- 200 a year are needed, to close the rear of an air cylinder and feed air to it.
- Datum: the joint face on the bore's axis; "out" is away from the cylinder.
- Cylinder body: 61 mm square, bore 50.025 mm, M6 threads 15 mm deep on a 48 mm square. Screws are 30 mm long with 1.6 mm washers.
- Seal: O-ring 46 × 2 mm in the bore.
- Piston: its bumper ring, 24 to 32.8 mm in diameter, stops 4.5 mm inside the joint face. Its M10 nut, 18.5 mm over the corners, and stud reach 3.5 mm out, and 1.4 mm more as the bumper gives.
- Air: G1/8 elbow on the top edge, flange 13.6 mm.
- Loads: 8 bar; 5.4 kN from the bumper.
- Damp rooms, neutral cleaner.

The elbow's 13.6 mm flange needs a flat edge, so the cap is 15 mm thick. The 30 mm screws then reach 13.4 mm into the body, over twice their diameter.

It is milled from 6061-T6 plate and anodised black against the damp. The spigot and its groove are turned in one chucking, so they run true to each other. The spigot is 49.9 mm in diameter and 4.5 mm long, and its face is the bumper's stop. The groove's 46.8 mm root squeezes the 2 mm ring to 1.61 mm.

A pocket 21 mm wide and 15 mm deep clears the nut and stud, and leaves a 4.5 mm end wall. It is also the air chamber: a 5 mm drilling joins it to the port. With the bumper seated, air would reach only the middle of the piston, so a slot 5 mm wide and 1.5 mm deep crosses the spigot face and runs out past the ring.

CAD program (FreeCAD, mm):

```python
"""End cap. About z, the joint face at z = 0 and the spigot below it; the port looks toward -x."""

from math import radians, tan
import FreeCAD as App
import Part
from FreeCAD import Vector

DRILL_POINT = 140
G18_D = 9.728  # ISO 228 G1/8
SIDE = 61  # width and height of block and cap
BORE_D = 50
EDGE = 0.3
PORT_HOLE = dict(d=G18_D, depth=7.5, drill=8.8, drilled=10.5, mouth=10)
CAP_T = 15
CAP_PATTERN = 48
CAP_SCREWS = [(y * CAP_PATTERN / 2, z * CAP_PATTERN / 2) for y, z in ((-1, -1), (1, -1), (1, 1), (-1, 1))]
CAP_CLEAR_D = 6.6
SPIGOT_L, SPIGOT_D = 4.5, BORE_D - 0.1  # with room for the anodising of both
CAP_GROOVE_D, CAP_GROOVE_W, CAP_GROOVE_AT = 46.8, 2.6, 0.9
POCKET_D, POCKET_DEPTH = 21, 15  # room for the piston nut
CAP_DUCT_D, CAP_DUCT_L = 5, (SIDE - POCKET_D) / 2 + 2  # from the port into the pocket
VENT_W, VENT_DEPTH, VENT_R = 5, 1.5, 18  # lets the air past the bumper


def half_section(*points):
    """The (radius, z) outline of a round piece."""
    corners = [Vector(x, 0, z) for x, z in points]
    return Part.Face(Part.makePolygon(corners + corners[:1]))


def drilled(hole):
    """What drill, countersink and tap or reamer take out, from z = 0 downward."""
    r, core, mouth = hole["d"] / 2, hole["drill"] / 2, hole["mouth"] / 2
    point = core / tan(radians(DRILL_POINT / 2))
    section = half_section((0, 0), (mouth, 0), (r, r - mouth), (r, -hole["depth"]), (core, -hole["depth"]),
                           (core, -hole["drilled"]), (0, -hole["drilled"] - point))
    return section.revolve(Vector(0, 0, 0), Vector(0, 0, 1), 360)


r, root = SPIGOT_D / 2, CAP_GROOVE_D / 2
groove_end = CAP_GROOVE_AT + CAP_GROOVE_W

cap = Part.makeBox(SIDE, SIDE, CAP_T, Vector(-SIDE / 2, -SIDE / 2, 0))
cap = cap.makeChamfer(EDGE, [e for e in cap.Edges if e.BoundBox.ZLength < 0.01])
cap = cap.cut([Part.makeCylinder(CAP_CLEAR_D / 2, CAP_T + 2, Vector(x, y, -1)) for x, y in CAP_SCREWS])

spigot = half_section((0, 0), (r, 0), (r, -CAP_GROOVE_AT), (root, -CAP_GROOVE_AT), (root, -groove_end),
                      (r, -groove_end), (r, EDGE - SPIGOT_L), (r - EDGE, -SPIGOT_L), (0, -SPIGOT_L))
cap = cap.fuse(spigot.revolve(Vector(0, 0, 0), Vector(0, 0, 1), 360)).removeSplitter()

cap = cap.cut(Part.makeCylinder(POCKET_D / 2, POCKET_DEPTH, Vector(0, 0, -SPIGOT_L)))

w = VENT_W / 2
a, b = Vector(-VENT_R, -w, -SPIGOT_L), Vector(VENT_R, -w, -SPIGOT_L)
c, d = Vector(VENT_R, w, -SPIGOT_L), Vector(-VENT_R, w, -SPIGOT_L)
vent = Part.Wire([
    Part.LineSegment(a, b).toShape(),
    Part.Arc(b, Vector(VENT_R + w, 0, -SPIGOT_L), c).toShape(),
    Part.LineSegment(c, d).toShape(),
    Part.Arc(d, Vector(-VENT_R - w, 0, -SPIGOT_L), a).toShape(),
])
cap = cap.cut(Part.Face(vent).extrude(Vector(0, 0, VENT_DEPTH)))

port_at = Vector(-SIDE / 2, 0, CAP_T / 2)
port = drilled(PORT_HOLE)
port.Placement = App.Placement(port_at, App.Rotation(Vector(0, 1, 0), -90))
cap = cap.cut(port)
cap = cap.cut(Part.makeCylinder(CAP_DUCT_D / 2, CAP_DUCT_L, port_at, Vector(1, 0, 0)))

result = cap.removeSplitter()
Part.show(result)
```
